Between a drone motor's rotor and its propeller goes a spacer that must keep the propeller square to the shaft. The rotor's flat top is the datum. From it a 3.96 mm pilot stands up 16 mm, which must also enter the propeller's 4 mm bore; the propeller's hub is 24 mm across and 4.5 mm thick, and the pilot must end below its top. Two M3 screws, 12 mm apart, pass through propeller and spacer into the rotor. They carry 0.75 N·m and 30 N of pull at 4,500 rpm, so every gram here has to be lifted and must run true. 600 a year, flown outdoors.

Squareness comes from two parallel faces and a bore, which is lathe work. 6061 bar is turned, reamed to 4 mm and faced to length, then drilled in a jig and anodised.

The pilot sets the height. Below 11.5 mm it would stick out of the propeller's hub; at 12 mm it still enters the hub by 4 mm and ends 0.5 mm under its top.

A diameter of 20 mm gives the hub a broad seat and leaves 2.3 mm outside the 3.4 mm screw holes. The torque puts 750 / 12 = 63 N across each screw, which is little for an M3.

Two 6 mm bores, at right angles to the screws and just as far out, remove about 1.8 g and keep the piece balanced. They leave 1 mm of metal toward the rim and toward the pilot's bore.

The part in FreeCAD (millimetres):

```python
"""Propeller adapter."""

import FreeCAD as App
import Part
from FreeCAD import Vector

M3_CLEAR = 3.4
ADAPTER_D = 20
ADAPTER_H = 12
PROP_BORE = 4
PROP_BOLTS = 12
ADAPTER_BORE_D = 6  # two bores across from the screws take out weight
SIDES = (1, -1)


def drill(shape, d, depth, *places):
    return shape.cut([Part.makeCylinder(d / 2, depth, Vector(*p)) for p in places])


adapter = Part.makeCylinder(ADAPTER_D / 2, ADAPTER_H)
top = [e for e in adapter.Edges if e.CenterOfMass.z > ADAPTER_H - 0.01]
adapter = adapter.makeChamfer(0.4, top)
adapter = drill(adapter, PROP_BORE, ADAPTER_H, (0, 0, 0))
adapter = drill(adapter, M3_CLEAR, ADAPTER_H, *[(s * PROP_BOLTS / 2, 0, 0) for s in SIDES])
adapter = drill(adapter, ADAPTER_BORE_D, ADAPTER_H, *[(0, s * PROP_BOLTS / 2, 0) for s in SIDES])

result = adapter
Part.show(result)
```
